Design the back cover of a service robot's torso, 400 a year. People lean on it and slap its stop button. Heights are from the floor, x from the middle, y backwards. At y = 0 it meets the chest shell, whose half width is 125 at height 654, 149 at 863 and 161 at 1,119. Straps inside the flanks, at heights 770 and 960, offer M3 threads at y = 10. M4 frame studs end at y = 134, at x ±50, height 1,008, and x ±74, height 976. A removable hatch, 92 wide at height 550 and 184 at 1,024, shares the upper studs and needs two fixings near height 790. The stop button needs a 22.3 hole in a 32 seat at height 1,120, y = 126; the power button 12.2 in 16 at 1,062, y = 143. Arms need the room outside x = 65 from height 1,090 to 1,152.5, a top edge that rises to 1,156 at x = 200, with corner radii of 40 and 34; below that its edge runs out through about x = 118 at 1,038 to x = 200 at 978. An oval neck, 178 × 172 about y = 10, starts at 1,161. The lift lowers the torso by up to 140 from these heights, round a waist cover that reaches x = ±104 and y = 113; the edge of the base cover below lies at 343 in the middle and 453 at the flanks.

A large double-curved cover with seats and lugs, which must fit again after every repair, suits moulding. PC-ABS takes knocks and is stiff enough to lean on. The skin is 3.6 mm thick.

The hatch removes most of the middle, so the shell is held round that window. Six lugs, 3 mm thick, reach in from its rim to y = 134. Two take the shell's own M4 screws at x = ±74. Two at x = ±50 are clamped together with the hatch. The lower two carry bosses with 2.3 mm holes for the hatch's self-cutting screws.

The flanks would spread when leaned on, so countersunk M3 screws tie them to the straps. These holes run across the mould's opening direction and are drilled in a jig afterwards, which saves slides. The neck's oval narrows from a half width of 89.0 at y = 10 to 88.4 at the seam, which would hook the core by 0.6 mm a side. So the opening leaves the oval there and widens from 89 at y = 10 to 89.1 at the seam, which gives it 0.5° of draft. The chest's designer is asked to open that shell's neck from 88.4 to 89.1 at the seam too, or a step of 0.7 mm shows. The edges of the arms' cut-outs are up to about 60 mm long in the opening direction and would drag in the mould if they were straight. They and the edges of the hatch's window open backwards by 0.5°, and the mould's outer half forms them. That way neither gets smaller than arms and hatch need: at the back the cut-outs' edges lie up to about 1.4 mm further out, and the window's up to 0.4 mm, both most in the corners. So the gaps round the neck's sleeve, the liners in the cut-outs and the hatch grow by up to 0.7, 1.4 and 0.4 mm. Their designers are asked to follow the new edges, as far as the shell still slides on from behind. The seam to the chest is 0.4 mm.

Both buttons sit on flat, sunken seats with 3 mm of material under them. The hem drops to about height 530 in the middle and rises to about 640 at the flanks.

CAD program (build123d, mm):

```python
"""Back shell."""

import math
from collections import namedtuple
from functools import cache
from build123d import *

X, Y, Z = Vector(1, 0, 0), Vector(0, 1, 0), Vector(0, 0, 1)
FRONT, BACK = -1, 1
LEFT, RIGHT = 1, -1  # the robot's own sides
FAR = 700  # past every piece
SLIDE = 0.04  # play between a strap and the shells
PANEL_GAP = 0.4  # chest and back meet in a seam down each flank
CLEAR = {2: 2.4, 2.5: 2.9, 3: 3.4, 4: 4.5, 5: 5.5, 6: 6.6}
SUNK_HEAD = 2.24  # ISO 10642 head over its thread
PILOT = 2.3  # for 2.9 screws that cut their own thread
WALL = 3
BACK_WALL = 3.6
PAST = 2  # a half body runs this far past its parting
TORSO = [(520, 120, 149, 50, 146, 114, 112, 122, 50, 120, 115, 96), (654, 125, 160, 74, 154, 118, 112, 133, 72, 130, 119, 97),
         (758, 139, 165, 90, 156, 129, 104, 145, 86, 139, 128, 95), (863, 149, 166, 103, 151, 139, 90, 153, 98, 146, 137, 90),
         (948, 154, 163, 108, 142, 143, 70, 155, 104, 148, 142, 78), (1000, 154, 157, 98, 140, 143, 60, 153, 98, 146, 144, 66),
         (1062, 155, 131, 85, 119, 146, 51, 146, 86, 137, 147, 54), (1119, 161, 107, 76, 98, 152, 42, 134, 76, 123, 153, 44),
         (1150, 171, 93, 70, 85, 160, 30, 120, 70, 109, 161, 32), (1164, 167, 82, 64, 75, 154, 30, 109, 64, 99, 155, 32),
         (1176, 132, 68, 54, 62, 120, 34, 92, 54, 84, 121, 38), (1190, 90, 47, 40, 43, 82, 30, 66, 40, 60, 82, 36), (1197, 66, 32, 30, 29, 60, 21, 46, 30, 42, 60, 26)]
HEM = [(56, 532, 18), (82, 618, 25), (104, 638, 12), (150, 642)]
POCKET = [(200, 1156), (65, 1152.5, 34), (65, 1090, 40), (118, 1038, 60), (200, 978)]
HATCH = [(46, 550, 14), (80, 760, 300), (92, 1024, 60)]
COLLAR_Y, COLLAR = 10, (89, 86)
STOP_Z, BUTTON_Z = 1120, 1062
STRAP, STRAP_Z, STRAP_SCREWS = (43, 12, 3), (770, 960), (-25, 10)  # a strap ties chest and back; its rear screw comes with the seam
HATCH_TOP, HATCH_LOW, BACK_LUG = (50, 1008), (68, 790), (74, 976)
LUG_Y = 134  # where the back shell's lugs bear
STOP_SEAT, BUTTON_SEAT = 126, 143
DRAFT = math.tan(math.radians(0.5))  # of the edges that run along the mould's opening direction


def outline(plane, points):
    """A closed sketch through (u, v) or (u, v, corner radius)."""
    with BuildSketch() as sketch:
        with BuildLine():
            Polyline(*[p[:2] for p in points], close=True)
        make_face()
        for u, v, radius in (p for p in points if len(p) == 3):
            fillet(sketch.vertices().sort_by_distance((u, v, 0))[0], radius)
    return plane * sketch.sketch


def both_sides(half):
    """The points of an outline's right half, then their mirror images."""
    return [*half, *[(-p[0], *p[1:]) for p in reversed(half) if p[0]]]


def front_view(y=0):
    return Plane((0, y, 0), x_dir=X, z_dir=-Y)


def plan(z=0):
    return Plane.XY.offset(z)


def slab(plane, points, depth):
    with BuildPart() as body:
        extrude(outline(plane, points), amount=abs(depth), dir=plane.z_dir * math.copysign(1, depth))
    return body.part


def spun(at, way, points):
    """A round body from (radius, height) points, standing at a place and pointing a way."""
    with BuildPart() as body:
        revolve(outline(Plane.XZ, points), Axis.Z)
    return body.part.moved(Plane(at, z_dir=way).location)


def rod(at, way, d, length, start=0):
    return Solid.make_cylinder(d / 2, length - start, Plane(Vector(at) + Vector(way).normalized() * start, z_dir=way))


def cone(at, way, d, length, draft=1):
    """A pin or boss that widens by its draft as it goes."""
    return Solid.make_cone(d / 2, d / 2 + length * math.tan(math.radians(draft)), length, Plane(at, z_dir=way))


Bore = namedtuple("Bore", "at way d depth thread sink reamed fine", defaults=(0, 0, False, 0))


def passing(at, way, size, depth, sunk=None):
    """A clearance hole; with sunk, countersunk for a head that lies so far under the surface."""
    return Bore(Vector(at), Vector(way), CLEAR[size], depth, 0, 0 if sunk is None else size * SUNK_HEAD + 2 * sunk)


def drilled(holes):
    """What drill, tap and countersink take away."""
    bodies = []
    for hole in holes:
        r = hole.d / 2
        mouth = [(r, -1)]
        if hole.thread:
            size, depth = hole.thread
            mouth = [(size / 2, -1), (size / 2, depth), *([(r, depth)] if depth < hole.depth else [])]
        elif hole.sink:
            mouth = [(hole.sink / 2 + 1, -1), (r, hole.sink / 2 - r)]
        end = [] if hole.thread and hole.thread[1] >= hole.depth else [(r, hole.depth)]
        bodies.append(spun(hole.at, hole.way, [(0, -1), *mouth, *end, (0, hole.depth + r * 0.6)]))
    return bodies


def sunk_in_skin(holes):
    """Countersunk holes as free-form bodies, like the skin that they cut."""
    return [body.transform_geometry(Matrix()) for body in drilled(holes)]


def eased(rows, count):
    """Rows at even steps, on curves that pass through the given ones and never overshoot them."""
    steps = [math.hypot(b[0] - a[0], max(abs(v - u) for u, v in zip(a[1:], b[1:]))) for a, b in zip(rows, rows[1:])]
    rates = [[(v - u) / h for u, v in zip(a, b)] for a, b, h in zip(rows, rows[1:], steps)]
    slopes = [rates[0], *([2 * p * q / (p + q) if p * q > 0 else 0 for p, q in zip(a, b)] for a, b in zip(rates, rates[1:])), rates[-1]]
    out = []
    for i in range(count):
        s, k = i * sum(steps) / (count - 1), 0
        while k < len(steps) - 1 and s > steps[k]:
            s, k = s - steps[k], k + 1
        t, h = s / steps[k], steps[k]
        out.append([(1 + 2 * t) * (1 - t) ** 2 * a + t * (1 - t) ** 2 * h * p + t * t * (3 - 2 * t) * b + t * t * (t - 1) * h * q
                    for a, b, p, q in zip(rows[k], rows[k + 1], slopes[k], slopes[k + 1])])
    return out


def lofted(polygons, wall=0, closed=True, ends=(-1, 1)):
    """A smooth solid through sections given by their control points, or the room that it leaves inside a wall.
    An open section is shut by a straight line. ends: how far the room's first and last rows lie above the body's."""
    grid = []
    for c in polygons:
        points = [(c[i - 1] + c[i] * 4 + c[(i + 1) % len(c)]) / 6 for i in range(len(c))]
        grid.append(points if closed else [c[0], *points[1:-1], c[-1]])
    last, count, wires = len(grid) - 1, len(grid[0]), []
    for k, (row, c) in enumerate(zip(grid, polygons)):
        if wall:
            across = [c[(i + 1) % count] - c[i - 1] if closed else c[min(i + 1, count - 1)] - c[max(i - 1, 0)] for i in range(count)]
            normals = [t.cross(b - a).normalized() for t, a, b in zip(across, grid[max(k - 1, 0)], grid[min(k + 1, last)])]
            row = [p - n * wall for p, n in zip(row, normals)]
            if k in (0, last):
                row = [Vector(p.X, p.Y, c[0].Z + ends[k > 0]) for p in row]
        if closed:
            wires.append(Wire([Edge.make_spline(row, periodic=True, parameters=list(range(count + 1)))]))
        else:
            past = (c[0] - c[1]).normalized() * bool(wall), (c[-1] - c[-2]).normalized() * bool(wall)
            row = [Vector(row[0].X, c[0].Y, row[0].Z) + past[0], *row[1:-1], Vector(row[-1].X, c[-1].Y, row[-1].Z) + past[1]]
            curve = Edge.make_spline(row, [c[1] - c[0], c[-1] - c[-2]], parameters=list(range(count)), scale=False)
            wires.append(Wire([curve, Edge.make_line(row[-1], row[0])]))
    return Solid.make_loft(wires)


def half_section(z, points, way, seam=0):
    """Control points from seam to seam, anticlockwise; points run from the middle out to the seam as (x, depth)."""
    right = [*points[:-1], (points[-1][0], -PAST)]
    return [Vector(-way * u, seam + way * v, z) for u, v in [*((-u, v) for u, v in right[:0:-1]), *right]]


def surface(body, at, way):
    """Where a line from a point first meets a body."""
    ahead = lambda p: (p - Vector(at)).dot(Vector(way))
    return min((p for p, _ in body.find_intersection_points(Axis(at, way)) if ahead(p) > 0), key=ahead)


def facets(w, depth, edge_x, edge_depth, flank_x, flank_depth):
    """Shield, chamfer and flank of a torso section, from the middle to the seam."""
    edge, flank, side = Vector(edge_x, edge_depth), Vector(flank_x, flank_depth), Vector(w - 1.2, 0.4 * flank_depth)
    turn = [edge + (flank - edge) * 0.16, edge + (flank - edge) * 0.8, flank, flank + (side - flank) * 0.45, side]
    return [(0, depth), (edge_x / 2, depth - (depth - edge_depth) * 0.2), (0.88 * edge_x, edge_depth + (depth - edge_depth) * 0.35), (edge_x, edge_depth), *((p.X, p.Y) for p in turn), (w, 0)]


@cache
def torso_body(way, wall=0):
    return lofted([half_section(r[0], facets(r[1], *(r[2:7] if way == FRONT else r[7:12])), way) for r in eased(TORSO, 46)], wall, closed=False)


def drafted(points, way, rise):
    """A cutter from a seam outward; its outline rises on the way, for draft."""
    with BuildPart() as cutter:
        loft([outline(front_view(-way * 10), points), outline(front_view(way * 175), [(p[0], p[1] + rise, *p[2:]) for p in points])], ruled=True)
    return cutter.part


def opening(points, start):
    """A cutter from a depth backward; all edges of its anticlockwise outline move outward on the way, for draft."""
    ways = [Vector(b[0] - a[0], b[1] - a[1]).normalized().cross(Z) for a, b in zip(points, points[1:] + points[:1])]
    moves = [(a + b) * ((175 - start) * DRAFT / (1 + a.dot(b))) for a, b in zip(ways[-1:] + ways, ways)]
    with BuildPart() as cutter:
        loft([outline(front_view(start), points), outline(front_view(175), [(p[0] + m.X, p[1] + m.Y, *p[2:]) for p, m in zip(points, moves)])], ruled=True)
    return cutter.part


SHELL_WALLS = {FRONT: WALL, BACK: BACK_WALL}


@cache
def strap_plane(side, z):
    """On the face of a strap that looks out; its ends lie on the inside of chest and back."""
    inside = lambda way, rise: surface(torso_body(way, SHELL_WALLS[way]), (side * FAR, sum(STRAP_SCREWS) / 2 + way * STRAP[0] / 2, z + rise * STRAP[1] / 2), X * -side)
    low, high, rear_low, rear_high = [inside(way, rise) for way in (FRONT, BACK) for rise in (-1, 1)]
    along, up = rear_low + rear_high - low - high, high + rear_high - low - rear_low
    return Plane((low + high + rear_low + rear_high) / 4 - X * side * SLIDE, x_dir=along, z_dir=along.cross(up) * side)


def strap_spot(way):
    return Vector(way * (STRAP_SCREWS[1] - STRAP_SCREWS[0]) / 2, 0)


def flank_holes(way):
    planes = [strap_plane(side, z) for side in (RIGHT, LEFT) for z in STRAP_Z]
    return [passing(surface(torso_body(way), p.from_local_coords(strap_spot(way) + Z * 20), -p.z_dir), -p.z_dir, 3, BACK_WALL + 1, 0.4) for p in planes]


def pocket_outline(side):
    """Anticlockwise on both sides."""
    return [(side * p[0], *p[1:]) for p in POCKET][::side]


def collar_body(less=0, z0=1161):
    """The neck's oval; from its widest line it widens on to the seam and past it, for draft."""
    w, d, end = COLLAR[0] - less, COLLAR[1] - less, -5
    mouth = w + (COLLAR_Y - end) * DRAFT
    with BuildPart() as body:
        with BuildSketch(plan(z0)):
            with Locations((0, COLLAR_Y)):
                Ellipse(w, d)
                Rectangle(3 * w, 2 * d, align=(Align.CENTER, Align.MAX), mode=Mode.SUBTRACT)
            add(outline(Plane.XY, [(-w, COLLAR_Y), (-mouth, end), (mouth, end), (w, COLLAR_Y)]))
        extrude(amount=110)
    return body.part


def torso_edges(way):
    """Hem, shoulder pockets and collar."""
    hem = drafted(both_sides([*HEM, (HEM[-1][0], 500)]), way, -3)
    pockets = [opening(pocket_outline(side), -5) for side in (RIGHT, LEFT)]
    return [hem, *pockets, collar_body()]


def hatch_window():
    """It starts inside the skin with the hatch's outline, so that it is nowhere narrower."""
    return opening(both_sides(HATCH), 115)


def lug_outlines():
    """Lugs reach from the rim of the hatch's window to the screws under it."""
    (tx, tz), (lx, lz), (bx, bz) = HATCH_TOP, HATCH_LOW, BACK_LUG
    right = [[(tx - 7, tz - 7), (tx + 7, tz - 7), (tx + 7, tz + 14), (tx - 7, tz + 19)], [(lx - 6, lz - 7), (lx + 16, lz - 7), (lx + 16.7, lz + 7), (lx - 6, lz + 7)],
             [(bx - 7, bz - 7), (bx + 17.5, bz - 7), (bx + 15, bz + 7), (bx - 7, bz + 7)]]
    return [[(side * x, z) for x, z in lug] for lug in right for side in (RIGHT, LEFT)]


def lug(points, y0, y1):
    with BuildPart() as body:
        extrude(outline(front_view(y0), points), amount=y1 - y0, dir=Y, taper=-1)
    return body.part


def back_seats():
    """Flat seats for the stop button and the power button: height, seat, diameter, hole."""
    return [(STOP_Z, STOP_SEAT, 32, 22.3), (BUTTON_Z, BUTTON_SEAT, 16, 12.2)]


def back_rooms():
    solid = [lug(points, LUG_Y, 165) for points in lug_outlines()] + [cone((0, y - WALL, z), Y, d + 5, 25) for z, y, d, _ in back_seats()]
    solid += [cone((side * HATCH_LOW[0], LUG_Y - 6, HATCH_LOW[1]), Y, 5.6, 7) for side in (RIGHT, LEFT)]
    holes = [rod((side * x, LUG_Y - 8, z), Y, d, 12) for (x, z), d in ((HATCH_TOP, CLEAR[4]), (BACK_LUG, CLEAR[4]), (HATCH_LOW, PILOT)) for side in (RIGHT, LEFT)]
    holes += [rod((0, y - 5, z), Y, hole, 6) for z, y, _, hole in back_seats()]
    return [torso_body(BACK, BACK_WALL).cut(*solid), *torso_edges(BACK), *holes]


def back_marks():
    window = hatch_window().cut(*[slab(front_view(LUG_Y + WALL), points, 40) for points in lug_outlines()])
    return [window, *[cone((0, y, z), Y, d, 25) for z, y, d, _ in back_seats()]]


with BuildPart() as shell:
    add(torso_body(BACK))
    split(bisect_by=front_view(PANEL_GAP / 2), keep=Keep.BOTTOM)
    add(back_rooms(), mode=Mode.SUBTRACT)
    add(back_marks(), mode=Mode.SUBTRACT)
    add(sunk_in_skin(flank_holes(BACK)), mode=Mode.SUBTRACT)

result = shell.part
```
